Middle housing section of a steering servo; it holds the motor and the gears' lower bearings. Datum: centre of the servo's underside, x toward the output, z up; mm.

- Cover below z 4.2, top case above z 13.2: outlines 40.5×21, openings 38×18.5 with 5.5 corner cuts, 0.5 seal cords; M2 screws at (±18.05, ±8.3)
- Grommet, 6 wide, under the +x end
- x −9.5: stator Ø16.56, z 5.4–10, Ø1.5 key at 30°, coils to 11.15, 2 W; bearing Ø5×1.7 from 10.4; pinion Ø3.84 to 14; bush Ø3.02, flange seat 16.8, inside hollow gear Ø13.56/6.6 above 14
- End cap: Ø16.58 spigot, M1.6 screws at (−1.5, ±6.5)
- x −0.8: bush Ø3.02, flange seat 12.4; loose wheel Ø14.76, z 12.7–13.7
- x 9.95: bearing Ø9×2.5 from 9.9; sensor Ø9×4 under 9.1, pilot Ø6.95, M1.6 screws ±6.3; wheel above 15.8; Ø2 pin, radius 5.7, down to 13.4, stopped ±90° from +x at 293 N
- 2,000 yearly

This piece must hold three axes in line and carry away 2 W, so it is milled from 6061-T6 and anodised with the seats masked. The three axes on the deck are cut in one set-up.

Lips above and below enter the neighbours' openings with 0.03 mm of play a side. The stator's 16.6 mm seat leaves 2.2 mm of side wall, and a keyway sets its angle.

The lower bush on the motor's axis must sit above the motor pinion. A 6 mm post carries it, hollowed to 4.4 mm for the pinion and open on one side where the loose wheel reaches in. That wheel lies in a 15.36 mm nest, which centres it until its shaft goes in.

Two solid blocks with 2.1 mm cups meet the stop pin. Contact is 1.9 mm high and 1.5 mm wide, so 293 N gives 293 / (1.5 x 1.9) = 103 MPa. Hollows under the deck save mass and leave a boss round the output bearing.

The model, in CadQuery:

```python
"""Middle case."""

import math
import cadquery as cq

CASE_L = 40.5
CASE_W = 21.0
CORNER_R = 1.2
LOWER_JOINT, UPPER_JOINT = 4.2, 13.2
SEAM_CHAMFER = 0.15
SCREW_INSET = 2.2
SCREW_X, SCREW_Y = CASE_L / 2 - SCREW_INSET, CASE_W / 2 - SCREW_INSET
SCREW_HOLE = 2.2
WHEEL_1 = (0.3, 48, -0.4, 0.04)
PINION_2, WHEEL_3 = (0.3, 13, 0.4, 0.01), (0.3, 45, -0.4, 0.01)
PINION_3, OUTPUT_WHEEL = (0.5, 10, 0.4, 0.01), (0.5, 33, -0.4, 0.01)  # each gear as (module, teeth, profile shift, tooth thinning)
WHEEL_1_W = 1.0
WHEEL_2_W = 1.4
GEAR_GAP = 0.3
COLLAR_T = 0.3
BUSH_D = 3.0
BUSH_FLANGE_T = 0.3
BUSH_SEAT_DEPTH = 2.05


def pitch_d(gear):
    return gear[0] * gear[1]


def tip_d(gear):
    return gear[0] * (gear[1] + 2 + 2 * gear[2])


OUTPUT_X = CASE_L / 2 - 10.3
MIDDLE_X = OUTPUT_X - (pitch_d(PINION_3) + pitch_d(OUTPUT_WHEEL)) / 2
FAR_X = MIDDLE_X - (pitch_d(PINION_2) + pitch_d(WHEEL_3)) / 2  # the motor stands on this axis too
NEST_Z, DECK_Z, POST_Z = 12.4, 13.1, 16.8
WHEEL_1_Z = NEST_Z + BUSH_FLANGE_T
PINION_1_L = WHEEL_1_W + GEAR_GAP + WHEEL_2_W
PINION_3_Z = WHEEL_1_Z + PINION_1_L + COLLAR_T
OUTPUT_Z = PINION_3_Z + 0.1
LOWER_BEARING = (5.0, 9.0, 2.5)
LOWER_BEARING_Z = NEST_Z - LOWER_BEARING[2]
STOP_PIN_D = 2.0
STOP_R = 5.7
ROOM_L, ROOM_W, ROOM_CUT, ROOM_R = 38.0, 18.5, 5.5, 2.8  # the eight-sided room that passes inside the screws
LIP_T = 0.7
LIP_H = 1.2
LIP_PLAY = 0.03
LEAD_IN = 0.2
UPPER_LIP_TOP = OUTPUT_Z - GEAR_GAP
SEAL_DEPTH = 0.4
POCKET_R = 1.6
NEST_D, BEARING_WAY_D = tip_d(WHEEL_1) + 2 * GEAR_GAP, LOWER_BEARING[1] + 2 * LEAD_IN  # the nest centres gear 1 until its arbor goes in
POST_D, PINION_ROOM_D, WINDOW_H = 6.0, 4.4, 2.0  # wheel 1 reaches into the post
STOP_FACE_X, STOP_NOSE_X, STOP_HEEL_X, STOP_Y, STOP_CUP_D = 9.3, 7.4, 4.5, 4.7, 2.1  # the two blocks that the stop pin meets
STOP_CUP_X = OUTPUT_X + (STOP_CUP_D - STOP_PIN_D) / 2
SENSOR_Z, SENSOR_ROOM_X, SENSOR_PILOT_D, SENSOR_SCREW_R = 9.1, 0.4, 7.0, 6.3
DECK_HOLLOW_X, DECK_HOLLOW_Z, BEARING_BOSS_D, DECK_RIB_W = 12.2, 11.5, 10.6, 4.0  # lightens the middle case, round the lower bearing
SMALL_SCREW_D = 1.6
SMALL_SCREW_PITCH = 0.35
STATOR_D = 16.6
STACK_Z = 5.4
STACK_L = 4.6
STATOR_KEYWAY_D = 1.55
STATOR_KEY_ANGLE = 30
COIL_T = 1.15
STACK_TOP = STACK_Z + STACK_L
COIL_ROOM_D, COIL_ROOM_TOP, BUSH_WALL = 14.8, STACK_TOP + COIL_T + 0.3, 0.5
FRONT_BEARING = (1.5, 5.0, 1.7)
FRONT_BOSS_D = 7.0
FRONT_BEARING_Z = 10.4
CAP_SCREW_X = -1.5
CAP_SCREW_Y = 6.5
CAP_TAP_DEPTH = 3.6
CAP_DRILL_DEPTH = 4.3
NOTCH_W = 6.0
SCREW_SPOTS = [(sx * SCREW_X, sy * SCREW_Y) for sx in (-1, 1) for sy in (-1, 1)]
SENSOR_SCREW_SPOTS = [(OUTPUT_X + side * SENSOR_SCREW_R, 0) for side in (-1, 1)]
CAP_SCREW_SPOTS = [(CAP_SCREW_X, side * CAP_SCREW_Y) for side in (-1, 1)]


def polar(radius, degrees):
    return radius * math.cos(math.radians(degrees)), radius * math.sin(math.radians(degrees))


STATOR_KEY_X, STATOR_KEY_Y = polar(STATOR_D / 2, STATOR_KEY_ANGLE)


def prism(outline, z0, z1):
    """An outline extruded from z0 up to z1."""
    return cq.Workplane("XY", origin=(0, 0, z0)).placeSketch(outline).extrude(z1 - z0)


def rod(x, y, d, z0, z1):
    """A round bar from z0 up to z1: a boss, or a hole when it is subtracted."""
    return cq.Workplane("XY", origin=(x, y, z0)).circle(d / 2).extrude(z1 - z0)


def lead_in(x, y, d, z, way, size=LEAD_IN):
    """The chamfer at a hole's mouth, on a face that looks up (way 1) or down (-1)."""
    return cq.Workplane(obj=cq.Solid.makeCone(d / 2 + size, d / 2, size, cq.Vector(x, y, z), cq.Vector(0, 0, -way)))


def room_outline(grow=0.0):
    return (
        cq.Sketch()
        .rect(ROOM_L + 2 * grow, ROOM_W + 2 * grow)
        .vertices()
        .chamfer(ROOM_CUT + grow * (2 - math.sqrt(2)))
        .reset()
        .vertices()
        .fillet(ROOM_R + grow)
        .reset()
    )


def deck_outline():
    """The gear deck inside the upper lip. A block stands out from each side."""
    side = ROOM_W / 2 - LIP_T
    outline = room_outline(-LIP_T)
    for way in (1, -1):
        block = [(STOP_NOSE_X, STOP_Y), (STOP_FACE_X, STOP_Y), (STOP_FACE_X, side), (STOP_HEEL_X, side), (STOP_NOSE_X, STOP_Y)]
        roots = cq.selectors.BoxSelector(
            (STOP_HEEL_X - 0.5, way * (side - 0.5), -1), (STOP_FACE_X + 0.5, way * (side + 0.5), 1)
        )
        outline = (
            outline.polygon([(x, way * y) for x, y in block], mode="s")
            .reset()
            .vertices(roots)
            .fillet(POCKET_R)
            .reset()
        )
    return outline


def sensor_room_outline():
    """The pocket beside the motor, which the sensor, its wires and the board's tall parts stand in."""
    return (
        room_outline(-LIP_T)
        .push([(SENSOR_ROOM_X + ROOM_L / 2, 0)])
        .rect(ROOM_L, ROOM_W, mode="i")
        .reset()
        .vertices("<X")
        .fillet(POCKET_R)
        .reset()
    )


def deck_hollow_outline():
    """One of two hollows under the deck, on either side of the lower bearing's boss and of the rib that takes a screw of the sensor."""
    length, width = DECK_HOLLOW_X - SENSOR_ROOM_X, (ROOM_W - DECK_RIB_W) / 2 - LIP_T
    return (
        cq.Sketch()
        .push([(SENSOR_ROOM_X + length / 2, DECK_RIB_W / 2 + width / 2)])
        .rect(length, width)
        .reset()
        .push([(OUTPUT_X, 0)])
        .circle(BEARING_BOSS_D / 2, mode="s")
        .reset()
        .vertices()
        .fillet(POCKET_R)
        .reset()
    )


def coil_room_outline():
    """Room for the coils' upper ends; it leaves a wall round the deck's bush."""
    return (
        cq.Sketch()
        .push([(FAR_X, 0)])
        .circle(COIL_ROOM_D / 2)
        .reset()
        .push([(MIDDLE_X, 0)])
        .circle(BUSH_D / 2 + BUSH_WALL, mode="s")
        .reset()
        .vertices(">X")
        .fillet(POCKET_R)
        .reset()
    )


case = (
    cq.Workplane("XY", origin=(0, 0, LOWER_JOINT))
    .rect(CASE_L, CASE_W)
    .extrude(UPPER_JOINT - LOWER_JOINT)
    .edges("|Z")
    .fillet(CORNER_R)
    .faces("<Z or >Z")
    .edges()
    .chamfer(SEAM_CHAMFER)
)
# a lip on each side locates the top case and the cover, and carries a seal ring
lip = prism(room_outline(-LIP_PLAY), LOWER_JOINT - LIP_H, UPPER_LIP_TOP).faces("<Z or >Z").edges().chamfer(LEAD_IN)
case = case.union(lip)
case = case.cut(prism(deck_outline(), DECK_Z, UPPER_LIP_TOP))
for side in (-1, 1):  # a cup in each block stops the output's pin
    case = case.cut(rod(STOP_CUP_X, side * STOP_R, STOP_CUP_D, DECK_Z, UPPER_LIP_TOP))
case = case.cut(prism(room_outline(-LIP_T), LOWER_JOINT - LIP_H, LOWER_JOINT))
case = case.cut(  # over the grommet's neck
    cq.Workplane("XY", origin=(ROOM_L / 2, 0, LOWER_JOINT - SEAL_DEPTH - LIP_H))
    .box(4 * LIP_T, NOTCH_W, LIP_H, centered=(True, True, False))
)
# the post of gear 2, which bridges the motor pinion; the nest of gear 1; and the seats of both lower bushes
case = case.union(rod(FAR_X, 0, POST_D, DECK_Z, POST_Z))
case = case.cut(rod(MIDDLE_X, 0, NEST_D, NEST_Z, NEST_Z + WINDOW_H))
for x, bottom, top in ((MIDDLE_X, NEST_Z - BUSH_SEAT_DEPTH, NEST_Z), (FAR_X, NEST_Z, POST_Z)):
    case = case.cut(rod(x, 0, BUSH_D, bottom, top)).cut(lead_in(x, 0, BUSH_D, top, 1, LEAD_IN / 2))
# the stator's seat and keyway, room for its coils, the front bearing's seat, and the end cap's threads
case = case.cut(rod(FAR_X, 0, STATOR_D, LOWER_JOINT, STACK_TOP)).cut(lead_in(FAR_X, 0, STATOR_D, LOWER_JOINT, -1))
case = case.cut(rod(FAR_X + STATOR_KEY_X, STATOR_KEY_Y, STATOR_KEYWAY_D, LOWER_JOINT, STACK_TOP + LEAD_IN))
case = case.cut(prism(coil_room_outline(), STACK_TOP, COIL_ROOM_TOP))
case = case.union(rod(FAR_X, 0, FRONT_BOSS_D, FRONT_BEARING_Z, COIL_ROOM_TOP))
for d, top in ((FRONT_BEARING[1], FRONT_BEARING_Z + FRONT_BEARING[2]), (PINION_ROOM_D, NEST_Z + WINDOW_H)):
    case = case.cut(rod(FAR_X, 0, d, FRONT_BEARING_Z, top))
case = case.cut(lead_in(FAR_X, 0, FRONT_BEARING[1], FRONT_BEARING_Z, -1))
for d, depth in ((SMALL_SCREW_D, CAP_TAP_DEPTH), (SMALL_SCREW_D - SMALL_SCREW_PITCH, CAP_DRILL_DEPTH)):
    for x, y in CAP_SCREW_SPOTS:
        case = case.cut(rod(x, y, d, LOWER_JOINT, LOWER_JOINT + depth))
# the sensor under the deck, and the lower bearing in it
case = case.cut(prism(sensor_room_outline(), LOWER_JOINT, SENSOR_Z))
hollow = prism(deck_hollow_outline(), SENSOR_Z, DECK_HOLLOW_Z)
case = case.cut(hollow).cut(hollow.mirror("XZ"))
for d, bottom in ((BEARING_WAY_D, NEST_Z), (LOWER_BEARING[1], LOWER_BEARING_Z), (SENSOR_PILOT_D, SENSOR_Z)):
    case = case.cut(rod(OUTPUT_X, 0, d, bottom, DECK_Z))
case = case.cut(lead_in(OUTPUT_X, 0, LOWER_BEARING[1], NEST_Z, 1))
for x, y in SENSOR_SCREW_SPOTS:
    case = case.cut(rod(x, y, SMALL_SCREW_D, SENSOR_Z, DECK_Z))
for x, y in SCREW_SPOTS:
    case = case.cut(rod(x, y, SCREW_HOLE, LOWER_JOINT, UPPER_JOINT))

result = case
```
